The equipment floor of a small drone needs a cross support at x = 312 (forward of the propeller). Heights z are from the ground, y is from the middle, positive to the left.

The fuselage there is 178 mm wide, widest at z = 160, with its keel at z = 89 and a skin of 0.8 mm. The floor is 72 mm wide and 2 mm thick, with its underside at z = 126, and passes straight through. One thin signal lead crosses at y = -12, z = 110, in a rubber grommet for a 12 mm hole and a 2 mm wall.

In a hard landing this support carries about 22 N from the floor. It is fitted from behind through a mouth about 170 mm wide and stays in for good. Every gram counts. Quantity: 60 a year.

The grommet asks for a 2 mm wall, and the load is only 22 N. Plywood of 2 mm is light and stiff at that, glues well, and is laser-cut from a file without a tool.

The lower edge follows the hull 1.1 mm under its outer surface, which leaves 0.3 mm for glue inside the skin. The floor rests in a notch 73 mm wide at z = 126. Beside it the plate rises to z = 151, which stiffens its two arms.

It stops at ±78 mm. At 156 mm wide it goes through the mouth, while a plate cut to the full width of the body would not.

Five round windows of 16 to 24 mm take out weight. Between them, the notch and the edge there is always more than 3 mm of wood.

The model, in FreeCAD:

```python
"""Rear frame, drawn flat: the sketch's x is the brief's y, its y is the height z, and the thickness runs forward from the brief's x = 312. The tables and the hull's functions keep the brief's x, y and z."""

import math
import FreeCAD as App
import Part
from FreeCAD import Vector

HULL = [  # x, half width, keel, widest line, crown, fullness above and below (2 is an ellipse)
    (44, 34, 72, 106, 140, 2, 2),
    (62, 38, 72, 110, 149, 2, 2),
    (86, 49, 74, 122, 166, 2.4, 1.9),
    (115, 69, 76, 140, 183, 3, 1.8),
    (150, 82, 79, 152, 193, 3.4, 1.8),
    (200, 87, 82, 158, 203, 3.5, 1.8),
    (282, 89, 87, 160, 217, 3.3, 1.8),
    (400, 89, 93, 161, 229, 2.7, 1.8),
    (490, 86, 98, 161, 230, 2.4, 1.8),
    (574, 79, 101, 159, 224, 2.3, 1.8),
    (694, 66, 103, 154, 208, 2.2, 1.9),
    (780, 54, 103, 148, 194, 2.1, 2),
    (858, 41, 103, 141, 179, 2, 2),
    (930, 26, 105, 131, 157, 2, 2),
    (970, 14, 110, 124, 138, 2, 2),
    (1000, 4, 115, 119, 123, 2, 2),
]
SKIN = 0.8
FIT = 0.3
BELLY = (318, 521, 43)  # the hatch under the boards; from, to, half width
PLY = 2
FLOOR_Z = 126
FLOOR_HALF = 36
FRAME_XS, FRAME_TOP, FRAME_HALF, FRAME_ARCH = (312, 446, 524), 151, 78, 112.5
FRAME_WINDOWS = [(12, 108, 24), (38, 112, 16), (-34, 111, 18), (57, 134, 22), (-57, 134, 22)]  # y, z and size, in the rear frame
GROMMET, POWER_WAY, POWER_SLOT = (12, 9, 15), (53, 138), 5  # hole, bore, flange; the way and the slot for heavy leads are only in the two frames further forward
GROMMETS_AT = [[(-12, 110)], [POWER_WAY], [POWER_WAY, (12, 113), (-12, 113)]]


def polar(r, angle):
    return r * math.cos(math.radians(angle)), r * math.sin(math.radians(angle))


def hull_slope(k):
    a, b, c = HULL[max(k - 1, 0)], HULL[k], HULL[min(k + 1, len(HULL) - 1)]
    if a is b or b is c:
        return [(v - u) / (c[0] - a[0]) for u, v in zip(a, c)]
    h, g = b[0] - a[0], c[0] - b[0]
    return [((v - u) / h * g + (w - v) / g * h) / (h + g) for u, v, w in zip(a, b, c)]


def hull_row(x):
    """The row at x, on smooth curves through the listed ones."""
    k = min(max(sum(r[0] <= x for r in HULL) - 1, 0), len(HULL) - 2)
    h = HULL[k + 1][0] - HULL[k][0]
    t = (x - HULL[k][0]) / h
    return [(1 + 2 * t) * (1 - t) ** 2 * a + t * (1 - t) ** 2 * h * p + t * t * (3 - 2 * t) * b + t * t * (t - 1) * h * q
            for a, b, p, q in zip(HULL[k], HULL[k + 1], hull_slope(k), hull_slope(k + 1))]


def skin_point(x, angle):
    """Angles run from the left side (0) over the crown (90) to the right side (180)."""
    _, half, keel, mid, crown, above, below = hull_row(x)
    c, s = polar(1, angle)
    n, high = (above, crown - mid) if s > 0 else (below, mid - keel)
    r = (abs(c) ** n + abs(s) ** n) ** (-1 / n)
    return Vector(x, half * r * c, mid + high * r * s)


def skin_normal(x, angle):
    normal = (skin_point(x, angle + 1) - skin_point(x, angle - 1)).cross(skin_point(x + 1, angle) - skin_point(x - 1, angle))
    normal.normalize()
    return normal


def hull_point(x, angle, depth):
    n = skin_normal(x, angle)
    return skin_point(x, angle) - Vector(0, n.y, n.z) * (depth / (n.y ** 2 + n.z ** 2))


def arcs_through(points):
    return [Part.Arc(*points[k:k + 3]).toShape() for k in range(0, len(points) - 2, 2)]


def block(width, height, x=0, y=0):
    """A block as thick as the plate, with the middle of its low side at x, y."""
    return Part.makeBox(width, height, PLY, Vector(x - width / 2, y, 0))


def disc(d, x, y):
    return Part.makeCylinder(d / 2, PLY, Vector(x, y, 0))


n = 0  # this frame; 1 and 2 are the frames further forward, which also bridge a hatch in the belly or carry heavy leads

left = [hull_point(FRAME_XS[n] + PLY / 2, -90 + 7.5 * k, SKIN + FIT) for k in range(13)]
rim = [Vector(-p.y, p.z, 0) for p in reversed(left[1:])] + [Vector(p.y, p.z, 0) for p in left]
outline = Part.Wire(arcs_through(rim) + [Part.LineSegment(rim[-1], rim[0]).toShape()])
plate = Part.Face(outline).extrude(Vector(0, 0, PLY))
plate = plate.common(block(2 * FRAME_HALF, FRAME_TOP))

cuts = [block(2 * FLOOR_HALF + 1, 50, 0, FLOOR_Z)]
cuts += [disc(GROMMET[0], y, z) for y, z in GROMMETS_AT[n]]
if POWER_WAY in GROMMETS_AT[n]:
    cuts.append(block(POWER_SLOT, 30, *POWER_WAY))
if BELLY[0] < FRAME_XS[n] < BELLY[1]:  # it bridges the belly hatch
    cuts.append(block(2 * BELLY[2] + 8, FRAME_ARCH))
if n == 0:
    cuts += [disc(d, y, z) for y, z, d in FRAME_WINDOWS]
for tool in cuts:
    plate = plate.cut(tool)

result = plate.removeSplitter()
Part.show(result)
```
